Spinning cages on a crop machine are joined to their hubs at both ends. This part makes the joint and closes the cage's end against leaves.

- The cage's end ring has a 120 mm bore and six M6 threads on a 170 mm circle. Openings in the ring begin at a radius of 105 mm and must stay free. Between the screws, six bars 20 mm wide are welded into the ring from a radius of 92 mm outward, their ends flush with its outer face.
- The hub's flange fills that bore, flush with the ring's outer face. It has six M6 threads on a 100 mm circle and a raised 70 mm centre that sticks out 6 mm.
- Both circles start at the same angle.
- Torque passes from hub to ring: 85 Nm rated, 170 Nm at peak.
- The cage turns at up to 771 rpm and overhangs its bearings, so mass matters.
- Dust and wet leaves.
- 120 a year.

Hub flange and ring lie flush, so one flat disc can bridge them. At the 170 Nm peak, each of the six inner screws carries 170 / (6 × 0.05) = 567 N. On 4 mm of sheet that is about 24 MPa under a 6 mm screw, even without friction. Aluminium 5052 is strong enough and keeps the overhung end light.

The disc is 190 mm across. This leaves 10 mm of metal outside the outer screw centres and stays 10 mm short of the ring's openings. It laps the ends of the six bars by 3 mm, so any weld on the ring's outer face must be dressed flush there before the disc goes on. The centre hole is 70.3 mm, so it drops over the hub's 70 mm centre without forcing it; the ring's bore does the centring.

All twelve screw holes are 6.6 mm and take up small errors in the welded cage. Everything lies in one plane, so laser cutting finishes the part.

The model, in FreeCAD:

```python
"""Cage cover."""

import math
import FreeCAD as App
import Part
from FreeCAD import Vector

CLEAR = {3: 3.4, 4: 4.5, 6: 6.6, 8: 9, 10: 11, 12: 13.5, 14: 15.5}  # ISO 273 clearance holes
COVER_D = 190
COVER_T = 4
COVER_SCREW_R = 85
HUB_SCREW_R = 50
HUB_PILOT = 70


def polar(radius, degrees):
    return radius * math.cos(math.radians(degrees)), radius * math.sin(math.radians(degrees))


def ring_of(radius, count=6, start=30):
    return [polar(radius, start + 360 * k / count) for k in range(count)]


def sleeve(bore, outside, length):
    return Part.makeCylinder(outside / 2, length).cut(Part.makeCylinder(bore / 2, length))


def bores(points, d, depth=20):
    """Cylinders to subtract: one through each point, along z."""
    return [Part.makeCylinder(d / 2, depth, Vector(x, y, -depth / 2)) for x, y in points]


cover = sleeve(HUB_PILOT + 0.3, COVER_D, COVER_T)
cover = cover.cut(bores(ring_of(COVER_SCREW_R) + ring_of(HUB_SCREW_R), CLEAR[6]))

result = cover
Part.show(result)
```
